The gripping skin for the little fingertip of a prosthetic hand, which fitters replace when worn. Datum is the finger's last joint: z toward the tip, y toward the back of the hand.

1. It goes over a rigid plastic core that starts at z = 8.1: 10.2 mm wide there, y = -5.5 to 4.7. At z = 26 the core is 10 mm wide, y = -11.4 to -1.8. It ends at z = 30.9.
2. The core has two grooves all round, 0.8 mm deep and 2.4 mm wide, at z = 19.4 and 24.2.
3. The finger's shell ends at z = 4.7 and must not touch the skin as the tip bends.
4. It must hold smooth objects, lift 0.5 kg and bear 32 N on the pad at z = 26.
5. It stays on without glue and comes off by hand. Sweat and dust.
6. 300 a year, plus spares.

Grip on smooth objects and a glue-free fit both call for an elastic skin, so the cap is silicone, moulded over a mandrel that it is stripped from.

The wall is nominally 1.8 mm, and about 1.6 to 2.0 mm measured square to the skin, enough to give round an object while the core carries the 32 N. The room inside is 0.2 mm smaller than the core all round, about 4% of its half width, so the cap hugs it. Two beads, 0.8 mm high and 2.2 mm wide, drop into the core's grooves and stop it creeping off when an object drags on the pad. They stretch over the core when the cap is pulled by hand.

The rim lies at z = 7.8, 3.1 mm beyond the shell's end, and is rounded by 0.8 mm. From there the outside narrows from 13.6 to 12.6 mm and leans toward the palm, so the pad faces the object. It closes in a 6.5 mm dome.

The model, in CadQuery:

```python
"""Little cap."""

import math
import cadquery as cq

CAP_WALL = 1.8
CAP_RIM = 7.8
CAP_EDGE = 0.8
CAP_BEAD = 0.8
CAP_BEAD_W = 2.2
CAP_BEADS = {"long": (19.6, 25.2), "little": (19.4, 24.2), "thumb": (4, 11)}
CAP_ROWS = {
    "long": ([(CAP_RIM, 7.8, -7, 7.2, 2.4), (11, 7.5, -7.8, 6.2, 2.3), (16, 7.2, -9.2, 4.8, 2.2), (22, 7.5, -12.2, 2.6, 2.2), (28, 7.6, -14.8, -0.4, 2.2)], 7.5, 2.2),
    "little": ([(CAP_RIM, 6.8, -6.8, 6.6, 2.4), (11, 6.5, -7.6, 5.6, 2.3), (16, 6.3, -8.8, 4.2, 2.2), (21, 6.5, -11, 2.2, 2.2), (26, 6.6, -13, -0.2, 2.2)], 6.5, 1.8),
    "thumb": ([(0, 8.6, -10, 10, 2.3), (5, 8.4, -9.6, 8.2, 2.3), (11, 8.6, -10.8, 5.8, 2.2), (17, 8.6, -12.2, 3.2, 2.2)], 8, 2),
}


def section(z, x0, x1, y0, y1, n, count=24):
    """A closed outline across z; n is 2 for an ellipse and 6 for a nearly square one."""
    points = []
    for k in range(count):
        turn = 2 * math.pi * (k + count // 4 - 0.5) / count
        c, s = math.cos(turn), math.sin(turn)
        r = (abs(c) ** n + abs(s) ** n) ** (-1 / n)
        points.append(cq.Vector((x0 + x1 + (x1 - x0) * r * c) / 2, (y0 + y1 + (y1 - y0) * r * s) / 2, z))
    edge = cq.Edge.makeSpline(points, periodic=True, parameters=list(range(count + 1)))
    return cq.Wire.assembleEdges([edge])


def even(rows, count):
    """Rows at even steps, on curves that pass through the given ones and never overshoot them."""
    steps = [math.hypot(b[0] - a[0], max(abs(v - u) for u, v in zip(a[1:5], b[1:5]))) for a, b in zip(rows, rows[1:])]
    rates = [[(v - u) / h for u, v in zip(a, b)] for a, b, h in zip(rows, rows[1:], steps)]
    slopes = [rates[0], *([2 * p * q / (p + q) if p * q > 0 else 0 for p, q in zip(a, b)] for a, b in zip(rates, rates[1:])), rates[-1]]
    out = []
    for i in range(count):
        s, k = i * sum(steps) / (count - 1), 0
        while k < len(steps) - 1 and s > steps[k]:
            s, k = s - steps[k], k + 1
        t, h = s / steps[k], steps[k]
        out.append([(1 + 2 * t) * (1 - t) ** 2 * a + t * (1 - t) ** 2 * h * p + t * t * (3 - 2 * t) * b + t * t * (t - 1) * h * q
                    for a, b, p, q in zip(rows[k], rows[k + 1], slopes[k], slopes[k + 1])])
    return out


def body(rows, steps=20, count=24):
    return cq.Workplane(obj=cq.Solid.makeLoft([section(*row, count) for row in even(rows, steps)]))


def centred(rows):
    return [(z, -half, half, y0, y1, n) for z, half, y0, y1, n in rows]


def inset(rows, wall):
    return [(z, x0 + wall, x1 - wall, y0 + wall, y1 - wall, n) for z, x0, x1, y0, y1, n in rows]


def tip_body(size, wall=0, past=0):
    """A fingertip, or with a wall the room inside its cap."""
    rows, dome, forward = CAP_ROWS[size]
    rows = inset(centred(rows), wall)
    z, _, half, y0, y1, n = rows[-1]
    for angle in (20, 40, 60, 74, 84):
        wide, high = math.cos(math.radians(angle)), math.sin(math.radians(angle))
        y, deep = (y0 + y1) / 2 - forward * high * (1 - wall / dome), (y1 - y0) / 2 * wide
        rows.append((z + (dome - wall) * high, -half * wide, half * wide, y - deep, y + deep, n))
    return body([(rows[0][0] - past, *rows[0][1:]), *rows[1:]], 18, 16)


def cap_skin(size):
    return tip_body(size).faces("<Z").edges().fillet(CAP_EDGE)


def grooved_tip(size, wall, play=0):
    """The room inside a cap with its two beads, or with less wall and some play the core that it grips."""
    outside, floor = tip_body(size, wall, 1), tip_body(size, wall + CAP_BEAD, 1)
    beads = (
        cq.Workplane("XY")
        .pushPoints([(0, 0, z) for z in CAP_BEADS[size]])
        .box(40, 40, CAP_BEAD_W + 2 * play)
        .cut(floor)
    )
    return outside.cut(beads)


size = "little"

skin, room = cap_skin(size), grooved_tip(size, CAP_WALL)

result = skin.cut(room)
```
